Job: pull a side clutch out of mesh from outside its gearbox. A wire pulls the rod outward, and a fork on the rod's inner end moves the clutch. Positions are measured outward from the gearbox's middle plane, with the clutch engaged.
- The fork is an S355 plate at 19.2 to 27.2 mm with a 12 mm hole. Rod and fork become one piece.
- The gearbox guides the rod in a 12.05 mm bore from 38 to 87 mm; a 12 mm seal follows, up to 92 mm.
- The 2 mm wire hooks in at 103 mm, outside the gearbox.
- Stroke: 9 mm outward.
- Pull: up to 700 N while the machine rolls under power. The fork takes it 58 mm beside the rod's axis.
- Oil inside, mud and rain outside. 600 a year.

Guide, seal and fork all fit 12 mm, so the rod is plain round bar of 12 mm, sawn to 90 mm, tapered at its outer end and cross-drilled. It reaches from the fork's inner face to 109 mm.

The pull is small, but it acts 58 mm off the axis. That bends the rod between fork and guide with 700 N x 58 mm = 41 N m, or 240 MPa in 12 mm bar. Mild steel S235 would yield, S355 would have little in hand for jerks, and a thicker rod doesn't fit the bore. So it is 42CrMo4. That steel hardens and cracks beside a cold weld, so it is preheated before the fork is welded on. Zinc plating afterwards keeps the outer end from rusting and cutting the seal.

The wire's 3 mm hole is 6 mm from the end. It stays outside the seal through the whole stroke, as the rod only moves outward from there.

At assembly, though, the outer end and the hole must pass through the seal, and sharp edges would cut its lip. So that end is tapered to 10 mm over its last 2.5 mm, and both mouths of the hole are rounded by 0.5 mm.

The model, in CadQuery:

```python
"""Clutch rod. z = 0 is its inner end, 19.2 mm from the gearbox's middle plane, and z points outward."""

import cadquery as cq


def fork_rod(length):
    """The cable's nipple hooks into the cross hole. The tapered end and the hole's rounded mouths spare the seal's lip."""
    taper = 2.5
    bar = (
        cq.Workplane("YZ")  # keeps the model's seam out of the hole
        .polyline([(0, 0), (6, 0), (6, length - taper), (5, length), (0, length)])
        .close()
        .revolve(360, (0, 0, 0), (0, 1, 0))
    )
    hole = cq.Workplane("YZ", origin=(-10, 0, length - 6)).circle(3 / 2).extrude(20)
    return bar.cut(hole).edges("%BSPLINE").fillet(0.5)  # the hole's mouths


result = fork_rod(90)
```
